Two bucket chains are driven by one shaft at the top of a digging ladder. It turns at 35 rpm and carries 17 N m, 20 at peak. Abrasive dust is everywhere. We need two a year.

Positions are from the ladder's centre plane. Sprocket hubs, bore 17 mm with 5 mm keyways, lie from 47.6 to 73.6 mm on each side. Their teeth are at 70 mm, where each chain pulls 800 N across the shaft. The hubs slide on from outside and must be stopped inboard.

On the far side a 15 × 32 × 9 mm ball bearing sits from 113 to 122 mm. On the near side a gearbox's hollow output, bore 14 mm with a 5 mm keyway, reaches from 91.5 to 154.5 mm. Each end needs an M6 screw to clamp its washer.

The shaft drops into the frame through 19 mm slots, between 90 and 95 mm on each side.

The bores set a row of steps: 22 mm in the middle, 17 under the sprockets, then 15 for the bearing and 14 for the gearbox. Each hub slides over the smaller end and stops against the 22 mm middle. The 17 mm seats also pass the 19 mm slots.

The weakest step is where 14 mm begins. If the gearbox supports the shaft at its mid-length, bending there is about 25 N m, or 93 MPa. Peak torque adds 37 MPa of shear, for a combined 113 MPa before notch effects. The keyed 17 mm seat beside the gearbox comes to about the same. Stainless 303 carries that, resists rust and turns easily.

Total length is 275.7 mm. The shaft ends 0.3 mm inside the bearing's face and 0.5 mm inside the gearbox sleeve, so the end washers clamp those parts and not the shaft.

The bearing is clamped against a low shoulder, so the edge of the 17 mm seat is only broken there, by 0.1 mm. That leaves a face 16.8 mm across. The inner ring's own rounded corner takes 0.3 mm or more of it, so up to 0.6 mm touches. With the 0.5 mm chamfer of the other edges the face would be only 16 mm across, and at most 0.2 mm would touch.

Three milled keyways, 20 mm long and 3 mm deep, take the torque. Both ends are tapped M6.

The part in build123d (millimetres):

```python
"""Head shaft, along z from its far end; the ladder's centre plane is at z = 121.7."""

import math
from build123d import *

NEAR, FAR = -1, 1
SIDES = {NEAR: "near", FAR: "far"}
EDGE = 0.5  # lead-in chamfer of turned pieces
BROKEN = 0.1  # edge of a low step, which keeps the bearing's shoulder wide enough
SHAFT_BEARING = (15, 32, 9)
CHAIN_U = 70
SPROCKET_T = 7.2
SPROCKET_L = 26
SPROCKET_BORE = 17
KEY_W, KEY_L, KEY_SUNK = 5, 20, 3  # DIN 6885 A
LADDER_U = 90
LADDER_T = 5
HOUSING_H = 28
JOURNAL_U = LADDER_U + LADDER_T + HOUSING_H - 10
SHAFT_END_U = JOURNAL_U + SHAFT_BEARING[2] - 0.3
COLLAR_U = CHAIN_U + SPROCKET_T / 2 - SPROCKET_L
WORM_W = 56
WORM_BORE = 14
WORM_SLEEVE_L = 63
WORM_PROUD = (WORM_SLEEVE_L - WORM_W) / 2
WORM_U = LADDER_U + LADDER_T
SHAFT_FAR_END = [(SHAFT_BEARING[0], SHAFT_END_U - JOURNAL_U), (SPROCKET_BORE - 0.02, JOURNAL_U - COLLAR_U), (22, 2 * COLLAR_U)]
HEAD_SHAFT_OUT = SHAFT_FAR_END + [(SPROCKET_BORE - 0.02, WORM_U - WORM_PROUD - COLLAR_U), (WORM_BORE - 0.02, WORM_SLEEVE_L - 0.5)]
SPROCKET_KEYS = [(SHAFT_END_U + way * (COLLAR_U + SPROCKET_L / 2), SPROCKET_BORE) for way in SIDES]  # along the shaft from its far end; seat
HEAD_KEYS = SPROCKET_KEYS + [(SHAFT_END_U + WORM_U + WORM_W / 2, WORM_BORE)]
SHAFT_TAP = 14


def outline(corners, plane=Plane.XY):
    """A closed figure through corners (x, y) or (x, y, radius)."""
    with BuildSketch(plane, mode=Mode.PRIVATE) as figure:
        with BuildLine():
            Polyline(*[c[:2] for c in corners], close=True)
        make_face()
        for c in corners:
            if len(c) > 2 and c[2]:
                fillet(figure.vertices().sort_by_distance((c[0], c[1], 0))[0], c[2])
    return figure.sketch


def contour(rows, inside=False):
    """(radius, z) along one face of a turned piece, with a lead-in on each edge that stands out."""
    way, z, points = -1 if inside else 1, 0, []
    for k, (d, length) in enumerate(rows):
        drops = [way * (d - rows[j][0]) / 2 if 0 <= j < len(rows) else EDGE + 1 for j in (k - 1, k + 1)]
        first, last = (0 if drop < 0 or (inside and d <= 8) else min(drop, BROKEN if drop < 2 * EDGE else EDGE) for drop in drops)
        points += [(d / 2 - way * first, z), (d / 2, z + first), (d / 2, z + length - last),
                   (d / 2 - way * last, z + length)]
        z += length
    return [p for p, before in zip(points, [None, *points]) if not before or math.dist(p, before) > 1e-6]


def length_of(rows):
    return sum(length for _, length in rows)


def half_section(outside, inside=None):
    return outline(contour(outside) + (contour(inside, True) if inside else [(0, 0), (0, length_of(outside))])[::-1], Plane.XZ)


def drill(d, depth, at, along, point=True, sink=0):
    """Takes a hole out of the piece in hand, with the drill's point and a 90 degree countersink."""
    mouth = [(sink / 2, 0), (d / 2, (sink - d) / 2)] if sink else [(d / 2, 0)]
    plane = Plane(at, z_dir=along)
    section = outline([(0, -1), (mouth[0][0], -1), *mouth, (d / 2, depth), (0, depth + 0.3 * d * point)],
                      Plane(at, x_dir=plane.x_dir, z_dir=-plane.y_dir))
    revolve(section, Axis(at, along), mode=Mode.SUBTRACT)


def tap_ends(rows, d, depth, ends=(0, 1)):
    for end in ends:
        drill(d, depth, (0, 0, end * length_of(rows)), (0, 0, 1 - 2 * end))


rows = HEAD_SHAFT_OUT
keys = HEAD_KEYS

with BuildPart() as shaft:
    revolve(half_section(rows), Axis.Z)
    tap_ends(rows, 6, SHAFT_TAP + 3)
    for z, seat in keys:
        with BuildSketch(Plane.YZ.offset(seat / 2 - KEY_SUNK)):
            with Locations((0, z)):
                SlotOverall(KEY_L, KEY_W, rotation=90)
        extrude(amount=KEY_W, mode=Mode.SUBTRACT)

result = shaft.part
```
